- Top of a phone stand's column: houses a camera and carries the hinge of the phone's arm.
- Datum: pan axis and the head's lower rim, 20.2 mm in radius; front is -y.
- Tube below: lip of 19.2 mm radius, with a 4.1 mm gap at the back for a key; seat 2.4 mm up. Two ST2.9 screws rise 8 mm above it at (±14.4, 2).
- Hinge: M5 bolt along x, at y = 10.5, 52.7 mm up. The arm has 2.5 mm leaves at x = 0 and ±5.4, and cheeks with inner faces at ±9.45. Friction between them holds the angle.
- Camera: 7 mm barrel, 15.7 mm up, front at y = -14.5, slid in from below. A bezel with a 10.9 mm spigot and 14.5 mm flange seats at y = -15.8.
- The cell's foam needs a ceiling at 29.7 mm.
- The frame inside has an upright plate, 29 mm wide, from y = -2.7 to -1.3. It slides in from below, up to 29.1 mm, and its top needs a guide in front and behind.
- 4.5 N from any side, 68 mm above the hinge.
- 100,000 a year.

The arm's leaves leave room for four prongs, each 2.7 mm thick, with 0.1 mm beside every leaf. The outer two carry flat faces for the cheeks. A sideways push is the worst case: 4.5 N on an 89 mm lever down to the head's top gives 400 N mm. Even if the prongs bend singly, that is about 8 MPa. I choose PC-ABS because these thin prongs also take knocks.

The camera must rise past the wall that it looks through. A groove 8 mm wide, with a ramp at its mouth, lets the barrel slide up with 0.3 mm in front of it and leaves 1 mm of wall for the bezel. Outside, a U-shaped recess, open upward and flared at 22°, takes the bezel.

The two screw bosses are cored nearly full length and stand free of the wall. A solid block between boss and wall would make 4.4 mm of plastic between the screw's hole and the outside, where the wall is 2 mm, and would sink. A fully round boss would leave only 0.2 mm at the ceiling for the mould's steel. So each has a flat toward the wall, 2.45 mm from the screw's axis and with 0.25° of draft; the gap at the flat's middle is 1.2 mm at the foot and 0.7 mm at the ceiling. The mould opens along the column, with one slide for the recess and two for the hinge.

CAD program (build123d, mm):

```python
"""Head."""

import math
from build123d import *

DRAFT = 0.6  # degrees
LEAN = math.tan(math.radians(DRAFT))
WALL = 2
LEAD_IN = 0.3
PILOT_D = 1.75
BIG_PILOT_D = 2.4
TUBE_Z, TUBE_H, COLUMN_R = 14.4, 64.3, 20.2
LIP_H, LIP_R, SEAM, LIP_KEY_W = 3, 19.15, 0.6, 4
TUBE_DRAFT, HEAD_DRAFT = 0.6, 0.7  # the column's walls lean
HEAD_SCREWS = [(-14.4, 2), (14.4, 2)]
HEAD_BOSS_D = 5.6
HEAD_BOSS_FLAT, FLAT_DRAFT = 2.45, 0.25  # from the screw's axis, and degrees
HEAD_Z = TUBE_Z + TUBE_H + SEAM
HEAD_TOP, HEAD_BEVEL = 111, 2
CEILING_Z = HEAD_TOP - WALL
LENS_Z, RECESS_Y, RECESS_R, RECESS_FLARE = 95, -15.8, 8.2, 22
BEZEL_HOLE_D = 11
CAMERA_W = 8.5
BARREL_WAY_W, BARREL_WAY_WALL = 8, 1  # the lens slides up a groove behind the recess
PLATE_Y = -2.7
VISION_HOLES = [(-12.2, 1.5), (12.2, 1.5)]
HINGE_Y, HINGE_Z, EYE_R, HINGE_BORE = 10.5, 132, 5, 5.2  # M5 thumbscrew
PRONGS, PRONG_T, PRONG_PITCH = 4, 2.7, 5.4  # prongs and leaves have draft
STACK_X = (PRONGS - 1) * PRONG_PITCH / 2 + PRONG_T / 2
CHEEK_X = 13.2


def figure(plane, *points):
    """A closed polygon on a plane."""
    with BuildSketch(plane) as sketch:
        with BuildLine():
            Polyline(*points, close=True)
        make_face()
    return sketch.sketch


def peg(at, way, d, length, draft=DRAFT):
    """A boss or a core pin that narrows from its root."""
    plane = Plane(origin=at, z_dir=way)
    if not draft:
        return Solid.make_cylinder(d / 2, length, plane)
    return Solid.make_cone(d / 2, d / 2 - length * math.tan(math.radians(draft)), length, plane)


def pilot(at, way, depth, d=PILOT_D):
    """The cored hole for a tapping screw, with its lead-in."""
    return peg(at, way, d, depth).fuse(peg(at, way, d + 2 * LEAD_IN, LEAD_IN + 0.1, 45))


def outward(x, y):
    """A place in the column, its x axis toward the wall."""
    return Pos(x, y) * Rot(0, 0, math.degrees(math.atan2(y, x)))


def level(z):
    return Plane.XY.offset(z)


def facing_front(y):
    """Sketch x and y are x and z; it extrudes toward -y."""
    return Plane.XZ.offset(-y)


def column_r(z):
    """The column is widest at its seam, and has draft each way."""
    above = z - HEAD_Z + SEAM / 2
    return COLUMN_R - abs(above) * math.tan(math.radians(HEAD_DRAFT if above > 0 else TUBE_DRAFT))


def lens_recess(grown):
    """The U round the lens, open upward; it extrudes toward the front."""
    with BuildSketch(facing_front(RECESS_Y + grown)) as sketch:
        with BuildLine():
            r, z, spread = RECESS_R + grown, LENS_Z - HEAD_Z, 30 * LEAN * bool(grown)
            ThreePointArc((-r, z), (0, z - r), (r, z))
            Polyline((r, z), (r + spread, z + 30), (-r - spread, z + 30), (-r, z))
        make_face()
    return sketch.sketch


def prong_places():
    return [(k - (PRONGS - 1) / 2) * PRONG_PITCH for k in range(PRONGS)]


top, ceiling, lens, eye = HEAD_TOP - HEAD_Z, CEILING_Z - HEAD_Z, LENS_Z - HEAD_Z, HINGE_Z - HEAD_Z
rim_r, top_r, rebate = column_r(HEAD_Z), column_r(HEAD_TOP - HEAD_BEVEL), LIP_H - SEAM
with BuildPart() as prong:
    root = top - 1.6
    with BuildSketch(Plane.YZ):
        with BuildLine():
            ThreePointArc((-EYE_R, eye), (0, eye + EYE_R), (EYE_R, eye))
            Polyline((EYE_R, eye), (EYE_R + (eye - root) * LEAN, root), (-EYE_R - (eye - root) * LEAN, root), (-EYE_R, eye))
        make_face()
    extrude(amount=PRONG_T, both=True)
    foot, tip = (PRONG_T / 2 + (eye - EYE_R - z) * LEAN for z in (root, eye + 2 * EYE_R))
    extrude(figure(Plane.XZ, (-foot, root), (foot, root), (tip, eye + 2 * EYE_R), (-tip, eye + 2 * EYE_R)), amount=2 * EYE_R, both=True, mode=Mode.INTERSECT)
with BuildPart() as way:  # with a ramp at its mouth
    face, mouth, half = RECESS_Y + BARREL_WAY_WALL, lens - RECESS_R - WALL - 0.6, BARREL_WAY_W / 2
    extrude(figure(Plane.YZ, (face, lens), (face - 0.09, mouth + 2), (face - 1.2, mouth), (face + WALL, mouth), (face + WALL, lens)), amount=half + 1, both=True)
    extrude(figure(Plane.XZ, (-half, lens), (-half - 0.3, mouth), (half + 0.3, mouth), (half, lens)), amount=COLUMN_R, both=True, mode=Mode.INTERSECT)
with BuildPart() as boss:  # its flat, toward +x, keeps it free of the wall
    add(peg((0, 0, rebate), (0, 0, 1), HEAD_BOSS_D, ceiling - rebate, -DRAFT))
    flat_end = HEAD_BOSS_FLAT + (ceiling - rebate) * math.tan(math.radians(FLAT_DRAFT))
    extrude(figure(Plane.XZ, (-HEAD_BOSS_D, rebate), (HEAD_BOSS_FLAT, rebate), (flat_end, ceiling), (-HEAD_BOSS_D, ceiling)),
            amount=HEAD_BOSS_D, both=True, mode=Mode.INTERSECT)
with BuildPart() as room:
    revolve(figure(Plane.XZ, (0, 0), (LIP_R + 0.3, 0), (LIP_R + 0.12, 0.2), (LIP_R + 0.1, rebate), (rim_r - WALL, rebate), (top_r - WALL, ceiling), (0, ceiling)), Axis.Z)
    extrude(lens_recess(WALL).rotate(Axis((0, RECESS_Y + WALL, lens + CAMERA_W / 2), (1, 0, 0)), -DRAFT), amount=6, taper=-RECESS_FLARE / 2, mode=Mode.SUBTRACT)
    add(way.part)
    for x, y in HEAD_SCREWS:
        add(outward(x, y) * boss.part, mode=Mode.SUBTRACT)
    for u, _ in VISION_HOLES:  # the frame's plate rides up between these ribs and the bosses
        face = PLATE_Y - 0.1
        extrude(figure(Plane.YZ.offset(u), (face, ceiling), (face, ceiling - 1.6), (face - 1.4, ceiling - 2.9), (face - 2.6, ceiling - 2.9), (face - 2.6, ceiling)),
                amount=0.6, both=True, mode=Mode.SUBTRACT)
    with Locations((0, rim_r - WALL, 0)):  # key into the gap in the tube's lip
        Box(LIP_KEY_W, 2, rebate, align=(Align.CENTER, Align.MIN, Align.MIN), mode=Mode.SUBTRACT)
with BuildPart() as head:
    revolve(figure(Plane.XZ, (0, 0), (rim_r, 0), (top_r, top - HEAD_BEVEL), (top_r - HEAD_BEVEL, top), (0, top)), Axis.Z)
    with Locations(*[(x, HINGE_Y, 0) for x in prong_places()]):
        add(prong.part)
    for side in (-1, 1):  # flat friction faces for the arm's cheeks
        add(peg((side * STACK_X, HINGE_Y, eye), (-side, 0, 0), 2 * EYE_R - 0.2, 1, 0))
    add(room.part, mode=Mode.SUBTRACT)
    extrude(lens_recess(0), amount=5, taper=-RECESS_FLARE, mode=Mode.SUBTRACT)
    add(peg((0, RECESS_Y, lens), (0, 1, 0), BEZEL_HOLE_D, WALL + 0.02, 0), mode=Mode.SUBTRACT)
    add(peg((-CHEEK_X, HINGE_Y, eye), (1, 0, 0), HINGE_BORE, 2 * CHEEK_X, 0), mode=Mode.SUBTRACT)
    for x, y in HEAD_SCREWS:
        add(pilot((x, y, rebate), (0, 0, 1), ceiling - rebate - 1, BIG_PILOT_D + 0.1), mode=Mode.SUBTRACT)

result = head.part
```
